In a worm drive, a disc spring presses the worm's two ball bearings together so that the worm has no end play. The spring is smaller than the bore it works in and would wander off centre. Design the part that centres it and passes its force on.

Along the axis, from the face of the motor's pilot:

- The spring, 20 × 10.2 × 0.5 mm, stands on that face with its inner edge and is 0.7 mm high as fitted.
- A 608 bearing's outer ring begins at 1.7 mm; its inner ring is 12.5 mm across and turns.
- A shim of 15 × 21 mm, nominally 0.5 mm thick, lies against the outer ring.
- The bore is 22.01 mm, and the motor's pilot fills it.

The force is 245 N, steady. The part must slide freely in the bore. There are two drives to a robot, so 200 a year.

Spring and shim leave 0.5 mm of length, so the seat is a thin washer with a rim that reaches back round the spring.

The washer is 0.5 mm thick. The spring's outer edge bears on it right over the shim, so the 245 N goes through in compression and hardly bends it. C45 steel resists the spring's narrow edge, which would dig into aluminium.

The rim has a 20.3 mm inside, which leaves the 20 mm spring 0.15 mm to each side. Outside it is 21.9 mm and slides in the bore with 0.055 mm to each side, so the spring stays within about 0.2 mm of centre. It is 0.5 mm high, less than the spring's 0.7, so 0.2 mm stays free to the motor's pilot and the spring alone carries the load.

The 15 mm hole clears the turning inner ring. All faces are turned from bar in one chucking, and the part is blackened.

The part in FreeCAD (millimetres):

```python
"""Spring seat. Centres the disc spring's outer edge in the bearings' bore.

z = 0 is the washer's face under the spring, 0.7 from the face of the motor's pilot; z points to the bearing."""

import FreeCAD as App
import Part
from FreeCAD import Vector

B608 = (8, 22, 7, 12.5)
DISC_SPRING = (10.2, 20, 0.5)
SPRING_SEAT_T = 0.5


def turn(profile):
    """Revolves a profile of (diameter, z)."""
    points = [Vector(d / 2, 0, z) for d, z in profile]
    face = Part.Face(Part.makePolygon(points + points[:1]))
    return face.revolve(Vector(0, 0, 0), Vector(0, 0, 1), 360)


guide, outside = DISC_SPRING[1] + 0.3, B608[1] - 0.1
seat = turn([(15, 0), (guide, 0), (guide, -0.5), (outside, -0.5), (outside, SPRING_SEAT_T), (15, SPRING_SEAT_T)])

result = seat
Part.show(result)
```
